A pneumatic ram in a robot's strap head needs its working end: a jaw that pins a plastic strap, up to 19 mm wide, against a steel toe and holds it while it is cut and carried away. From the face of the rod coupler, which has an M8 thread 14 mm deep, a 25 mm guide bore runs from 31 to 109 mm and the toe's face stands at 157 mm. With the cylinder back, 16 mm must be open for the strap. The toe has straight V grooves 2 mm apart. The cylinder pushes with up to 480 N, and nothing stops its rod from turning. The jaw works in glass dust. 400 a year.

Since the rod can turn, straight teeth could end up lying along the pull and let the strap slip. I cut the teeth as rings instead, so the jaw bites the same way at any angle. That also lets the lathe cut them. Five ring crests sit 2 mm apart in radius, the same pitch as the toe's grooves, and each is only about 0.1 mm wide, so 480 N presses them into the plastic.

The material is O1 tool steel, hardened so that the crests stay sharp and glass dust doesn't score the shank, which is then ground to 24.96 mm for 0.04 mm of play in its bore. That diameter also covers a 19 mm strap. The shank is 141 mm long, which leaves the 16 mm opening.

An M8 stud 12 mm long screws into the coupler. A 6 mm cross hole, 10 mm from the rear, takes a bar for tightening and stays outside the guide even with the jaw closed.

The model, in CadQuery:

```python
"""Clamp jaw."""

import cadquery as cq

SLIP = 0.04
BLOCK_Y = (190, 264)
RAM_D = 25
RAM_STUD = 12
TOE_Y = 390
ROD_OUT = 7
COUPLER_L = 36
RAM_START = BLOCK_Y[0] + ROD_OUT + COUPLER_L
JAW_STROKE, SERRATION, TOOTH_DEEP = 16, 2, 0.95  # the jaw closes before its piston is home


def turn(points):
    """Revolves the profile (radius, height) about the Z axis."""
    return cq.Workplane("XZ").polyline(points).close().revolve(360, (0, 0, 0), (0, 1, 0))


JAW_L = TOE_Y - JAW_STROKE - RAM_START
RAM_R = (RAM_D - SLIP) / 2
RAM_TOMMY = 6  # for a bar, to tighten the stud


def ram_profile(tip):
    """A stud for the coupler on the cylinder's rod, its relief, and the shank."""
    return [(0, -RAM_STUD), (3.2, -RAM_STUD), (4, 0.8 - RAM_STUD), (4, -2.5), (3.1, -2.5), (3.1, 0), (RAM_R - 0.5, 0), (RAM_R, 0.5), *tip, (0, tip[-1][1])]


JAW_GROOVES = [SERRATION * k + 0.5 for k in range(1, 6)]
JAW_PROFILE = ram_profile([(RAM_R, JAW_L - TOOTH_DEEP), (RAM_R - TOOTH_DEEP, JAW_L)])

jaw = turn(JAW_PROFILE)
for r in JAW_GROOVES:  # sharp, round teeth bite however the rod has turned
    jaw = jaw.cut(turn([(r - TOOTH_DEEP, JAW_L), (r, JAW_L - TOOTH_DEEP), (r + TOOTH_DEEP, JAW_L)]))
jaw = jaw.cut(cq.Workplane("YZ", origin=(0, 0, 10)).circle(RAM_TOMMY / 2).extrude(RAM_D, both=True))

result = jaw
```
